- Carries and turns one drive wheel of a 10 kg robotic mower.
- Distances in mm outward from the gearbox face, along the axis.
- Gear shaft: 8 across, ends at 20. Its key is 3 wide, lies from 4.5 to 16.5 and reaches 5.2 from the axis. It slides in last.
- Two ball bearings, bore 12, at 21 to 29 and 35 to 43. They alone place the axle, which must not creep endways.
- Lip seal for a 12 shaft, 45 to 52.
- Steel wheel hub: socket 12.1 x 9.1 from 54 to 64, then a floor 3 thick with an 8.4 hole. An M8 washer and locknut, 10.8 high together, clamp that floor.
- Housing bore: 41 across up to 19, then tapering to 32 at the inner bearing.
- Load: 150 N across the axis at 57; torque 5 N m, both ways.
- Wet grass outside the seal. 60,000 a year.

The lip seal and both bearings need true round seats, and the outer end lives in wet grass. So the axle is turned from stainless 303, which cuts freely.

It is 75 mm long. The 12 mm shank bends most at the outer bearing: 150 N x 18 mm / 170 mm³ = 16 MPa. At the inner bearing the 8 mm bore leaves a 2 mm wall, where 5 N m gives 18 MPa in torsion.

A 19 mm collar surrounds the key, leaving about 4 mm of metal outside the keyway. The key's flank carries 5,000 / 4.6 = 1,090 N on 14.4 mm², or 75 MPa. The broach needs somewhere to run out, so the keyway ends in a 4 mm cross hole.

A shoulder and a circlip groove hold the bearings' inner rings. Flats 9 mm apart turn the hub, and its floor seats on a shoulder behind the M8 thread, so the nut clamps metal to metal.

The model, in FreeCAD:

```python
"""Axle. z points outward along the axis from the mower's middle; the gearbox face lies at z = 101."""

import FreeCAD as App
import Part
from FreeCAD import Vector

TYRE_Y = 158
HUB_Z = (-3, 7, 10)
HUB_FLATS = 9
GEAR_FACE = 101
AXLE_D = 12
AXLE_BEARINGS = (122, 136)
AXLE_END = 180
KEYWAY_W = 3.02
KEYWAY_R = 5.4
CHIP_HOLE = (118.5, 4)


def turned(profile):
    """A half section (radius, z), revolved about an upright axis."""
    points = [Vector(x, 0, z) for x, z in profile]
    face = Part.Face(Part.makePolygon(points + points[:1]))
    return face.revolve(Vector(0, 0, 0), Vector(0, 0, 1), 360)


AXLE_COLLAR, AXLE_BORE = (GEAR_FACE + 4, 19), 18  # start and diameter; depth of the bore for the 8 shaft
AXLE_GROOVE = (AXLE_BEARINGS[1] + 8.2, 11.5, 1.1)  # DIN 471 groove: start, diameter, width
AXLE_FLATS, AXLE_SEAT = TYRE_Y + HUB_Z[0] - 0.5, TYRE_Y + HUB_Z[1]  # the flats begin clear of the hub; the nut clamps the hub's floor to the shoulder behind the M8 thread


def make_axle():
    (start, collar), r, first = AXLE_COLLAR, AXLE_D / 2, AXLE_BEARINGS[0]
    (groove, root, width), seat = AXLE_GROOVE, AXLE_SEAT
    axle = turned([(4.4, start), (collar / 2 - 0.5, start), (collar / 2, start + 0.5), (collar / 2, first - 1), (8, first - 1), (8, first), (r, first), (r, groove), (root / 2, groove),
                   (root / 2, groove + width), (r, groove + width), (r, seat - 0.5), (r - 0.5, seat), (3.1, seat), (3.1, seat + 2), (4, seat + 2), (4, AXLE_END - 1), (3, AXLE_END), (0, AXLE_END),
                   (0, start + AXLE_BORE + 2.3), (4, start + AXLE_BORE), (4, start + 0.4)])
    for y in (HUB_FLATS / 2, -HUB_FLATS / 2 - 4):
        axle = axle.cut(Part.makeBox(20, 4, 20, Vector(-10, y, AXLE_FLATS)))
    axle = axle.cut(Part.makeBox(KEYWAY_R, KEYWAY_W, CHIP_HOLE[0] - start, Vector(0, -KEYWAY_W / 2, start)))
    axle = axle.cut(Part.makeCylinder(CHIP_HOLE[1] / 2, 12, Vector(0, 0, CHIP_HOLE[0]), Vector(1, 0, 0)))
    return axle.removeSplitter()


result = make_axle()
Part.show(result)
```
